Weld current must not stray from a spot welding gun into the robot that carries it, yet four M10 steel screws clamp the gun's aluminium foot to a 20 mm thick steel adapter on the tool flange, with a 4 mm insulating plate between foot and adapter. Each screw runs through a 14 mm hole in the 26 mm thick foot, under a washer 20 mm across with a 10.5 mm bore, is tightened to 15 kN, and has to be kept from touching the foot anywhere, in a place with oil and dripping water; four screws a robot make 1,200 a year.

The piece has to insulate and to bear the screw's full clamping force. Phenolic laminate does both, and creeps less under load than most thermoplastics. It is turned from rod and parted off.

A sleeve of 13.8 mm outside and 10.4 mm inside fills the gap between screw and hole with a 1.7 mm wall. It is 25 mm long, 1 mm less than the foot's thickness, so it never bottoms and the flange always seats.

The flange is 3 mm thick and 22 mm across, 1 mm wider than the washer all round. That makes the path over its edge 4 mm long, which a film of dirt doesn't bridge at once. Between washer and foot, 15,000 N presses on the ring from 14 to 20 mm across, 160 mm², or 94 MPa. The screws shouldn't be tightened much further.

The part in OpenSCAD (millimetres):

```openscad
// Insulating bush.

$fn = 96;

ADAPTER_T = 20;
INSULATION = 4;
BRACKET_BACK = 50;
BRACKET_BASE_T = BRACKET_BACK - ADAPTER_T - INSULATION;
BUSH = [
    [5.2, -BRACKET_BASE_T + 1],
    [6.9, -BRACKET_BASE_T + 1],
    [6.9, 0],
    [11, 0],
    [11, 3],
    [5.2, 3]
];

// A round piece from its half section (radius, height).
module make_turned(points) {
    rotate_extrude()
        polygon(points);
}

make_turned(BUSH);
```
